- Closes a hole in a circuit breaker's insulating body after the current sensors' plugs have been threaded through, and keeps their leads from being pulled.
- Datum: an M4 standoff screwed into the body's flat front; seen from the front, x is to the right and z up.
- Hole: 13 mm across, centred at x = -17, z = 17.
- Leads: twelve thin insulated wires, AWG26, with plugs already fitted.
- The standoff, 7 mm across flats, clamps the plate. A second standoff for the same unit stands on a boss 3 mm high, and both must end level.
- Behind the hole lie the sensors of live conductors, so the plate must insulate.
- 4,000 a year.

With the plugs already fitted, the leads cannot be threaded through a closed eye. The plate therefore has a slot open to its edge, and is slipped over the leads once the plugs are through.

The slot is 3.8 mm wide at the hole's centre and narrows toward its mouth, so the bundle is squeezed in and does not slide out again. The slot alone does not hold the leads against a pull along their length: it has about 36 mm² of room, and twelve wires of at most 1.3 mm over the insulation fill only 16 mm². A 2.5 mm cable tie is therefore drawn tight round the bundle just behind the plate before the plate is slipped on. The bundle is about 5.2 mm thick, and about 11 mm across the tie's head, so it goes into the 13 mm hole but cannot pass the 3.8 mm slot. Round the hole the plate has a 10 mm radius and laps the rim by 3.5 mm. From there it tapers to a 7 mm radius at the standoff, whose thread passes a 4.2 mm hole.

The second standoff's boss sets the thickness at 3 mm. G10 laminate insulates, and does not creep under the clamped standoff as a soft plastic would. The outline is flat, so the plate is simply cut from sheet and needs no mould.

CAD program (FreeCAD, mm):

```python
"""Lead plate. Shuts the hole through which the sensors' plugs are threaded, and takes their leads in its slot.

Drawn lying flat: x to the right, y up the body's front (the brief's z), z out of the body toward the viewer.
The origin is not the brief's datum: the standoff stands at (-67, 20).
"""

from math import acos, atan2, cos, degrees, radians, sin
import FreeCAD as App
import Part
from FreeCAD import Vector

LEAD_HOLE = (-84, 37)
LEAD_SLOT = 3.8  # too narrow for the cable tie round the leads, which takes their pull behind the plate
LEAD_PLATE_T = 3


def polar(r, angle):
    return Vector(r * cos(radians(angle)), r * sin(radians(angle)), 0)


def heading(v):
    return degrees(atan2(v.y, v.x))


UNIT_X = -67
UNIT_SCREWS = [(UNIT_X, 20), (UNIT_X, 222)]


def arm(a, ra, b, rb, height):
    """Two round ends and the straight flanks between them, from z = 0 up."""
    way, spread = heading(b - a), degrees(acos((ra - rb) / (b - a).Length))
    p, q, r, s = a + polar(ra, way + spread), a + polar(ra, way - spread), b + polar(rb, way - spread), b + polar(rb, way + spread)
    rim = [
        Part.Arc(p, a - polar(ra, way), q).toShape(),
        Part.LineSegment(q, r).toShape(),
        Part.Arc(r, b + polar(rb, way), s).toShape(),
        Part.LineSegment(s, p).toShape(),
    ]
    return Part.Face(Part.Wire(rim)).extrude(Vector(0, 0, height))


leads = Vector(*LEAD_HOLE, 0)
screw = Vector(*UNIT_SCREWS[0], 0)

plate = arm(screw, 7, leads, 10, LEAD_PLATE_T)
plate = plate.cut(arm(leads, LEAD_SLOT / 2, leads + Vector(-12, 0, 0), LEAD_SLOT / 4, LEAD_PLATE_T))
plate = plate.cut(Part.makeCylinder(4.2 / 2, LEAD_PLATE_T, screw))

result = plate
Part.show(result)
```
